- Closes the underside of a robot arm's base against dust and splashes. It comes off when the wiring inside is fitted or serviced.
- Datum: the base's underside, which stands on a flat bench, and the base's vertical axis. Nothing may reach below the underside.
- The base has a round recess, Ø119 and 3.5 mm deep, with a Ø88 opening in its middle.
- In the recess's roof are four M3 threads, 7 mm deep, on a Ø108 circle at 45°, 135°, 225° and 315°.
- Inside the threads lies an O-ring of 1.5 mm cord, in a groove 1.15 mm deep between Ø96 and Ø101. The part must press it flat all round.
- No load but the O-ring's push. Damp air, IP54.
- 400 a year.

The part must stay flat between four screws while it squeezes the O-ring by 1.5 − 1.15 = 0.35 mm, and it must not rust on a damp bench. I cut it by laser from 3 mm stainless 304 sheet, which needs no coating and no tool of its own.

At 3 mm it lies 0.5 mm above the bench in the 3.5 mm recess, so the base stands on its own machined face. The disc is Ø118, which leaves 0.5 mm all round to drop in.

Screw heads may not stand proud, so the four holes on Ø108 are countersunk to Ø6.8. The countersink is 1.7 mm deep and leaves a straight edge of 1.3 mm below it. All four holes lie outside the O-ring, so they need no seals.

The part in CadQuery (millimetres):

```python
"""Base floor. z = 0 is its lower face, 0.5 above the base's underside; z points up into the base."""

import cadquery as cq

CLEAR = {2: 2.4, 2.5: 2.7, 3: 3.4, 4: 4.5, 5: 5.5, 6: 6.6, 8: 9}
COUNTERSINK = {3: 6.8, 4: 9}  # ISO 10642
FLOOR_D = 118
FLOOR_T = 3
FLOOR_PCD = 108

result = (
    cq.Workplane("XY")
    .circle(FLOOR_D / 2)
    .extrude(FLOOR_T)
    .faces("<Z")
    .workplane()
    .polarArray(FLOOR_PCD / 2, 45, 360, 4)
    .cskHole(CLEAR[3], COUNTERSINK[3], 90)
)
```
